The load backrest of a fork truck needs four uprights between a steel sill and a 25 mm tube, which makes 400 a year. From the middle of the sill's top face, the tube's axis lies 436.5 up and 47 forward. A 10 mm cross rod passes 119 up, also 47 forward, and ties the four together. The forks slide sideways in front of the sill: their hooks begin 21 forward and reach 43 up, and their latch levers, when lifted, begin 44 forward and reach 89 up. Nothing may stand in their way. When the truck brakes, the load can lean on each upright with 350 N.

The upright must start behind the hooks and end under the tube, so it is cranked. Cut flat by laser from 8 mm S355, the crank costs nothing extra; a bent bar would need a bend and a check at each of 400 pieces.

It stands on edge, 22 deep in the direction of the load. As a beam over 428 mm it sees 350 × 428/4 = 37 N·m at the middle, on 8 × 22²/6 = 645 mm³, or 58 MPa.

The lower part rises straight for 49, which keeps it 10 behind the hooks. It then leans forward over the next 65 and still clears a lifted latch lever by at least 3. The bends have R30.

A 10.3 hole takes the rod. The top end has a shallow saddle cut to the tube's radius, so the slat seats itself for welding.

The part in FreeCAD (millimetres):

```python
"""Backrest slat, drawn flat: x runs forward from the tube's axis, y up from the floor, with the forks raised by 775.

The middle of the sill's top face lies at x = -47, y = 1391.
"""

import FreeCAD as App
import Part
from FreeCAD import Vector

RAISED = 775
FORK_T = 45
FORK_TOP = 80 + RAISED
CARRIAGE_H, FORK_DROP = 508, 76  # fork carrier to ISO 2328 class 3A: height over the lips, and above the forks' soles
CARRIAGE_Z = FORK_TOP - FORK_T + FORK_DROP
CARRIAGE_TOP = CARRIAGE_Z + CARRIAGE_H
BAR_X = 260
BAR_T = 40
LIP_H = 16
BAR_MID = BAR_X + BAR_T / 2
BAR_FACE = BAR_X + BAR_T
CHEEK_TOP = CARRIAGE_TOP - LIP_H - 2
HOOK_BACK = BAR_FACE - 46
REST_TOP = 1840
REST_TUBE = 25
REST_RAIL_Z = REST_TOP - REST_TUBE / 2
SLAT = (22, 8)
REST_ROD_Z = 1510
REST_ROD_D = 10
SILL = (30, 900, 15)
SILL_X, SLAT_CRANK = HOOK_BACK - SILL[0] / 2 - 6, (1440, 1505)  # the sill is bolted on the cheeks, behind the hooks' way


def hole(d, x, y):
    return Part.makeCylinder(d / 2, SLAT[1] + 2, Vector(x, y, -1))


def plate(points, t):
    """An outline through points (x, y), or (x, y, corner radius), extruded by t."""
    corners = [Vector(p[0], p[1], 0) for p in points]
    outline = Part.makePolygon(corners + corners[:1])
    solid = Part.Face(outline).extrude(Vector(0, 0, t))
    for p in points:
        if len(p) == 3:
            middle = Vector(p[0], p[1], t / 2)
            edges = [e for e in solid.Edges if e.CenterOfMass.distanceToPoint(middle) < 0.001]
            solid = solid.makeFillet(p[2], edges)
    return solid


def make_backrest_slat():
    spine = [(SILL_X - BAR_MID, CHEEK_TOP + SILL[2]), (SILL_X - BAR_MID, SLAT_CRANK[0], 30), (0, SLAT_CRANK[1], 30), (0, REST_RAIL_Z - 8)]
    slat = plate([(x + side * SLAT[0] / 2, *rest) for side in (1, -1) for x, *rest in spine[::side]], SLAT[1])
    slat = slat.cut(hole(REST_TUBE + 0.2, 0, REST_RAIL_Z))
    slat = slat.cut(hole(REST_ROD_D + 0.3, 0, REST_ROD_Z))
    return slat


result = make_backrest_slat()
Part.show(result)
```
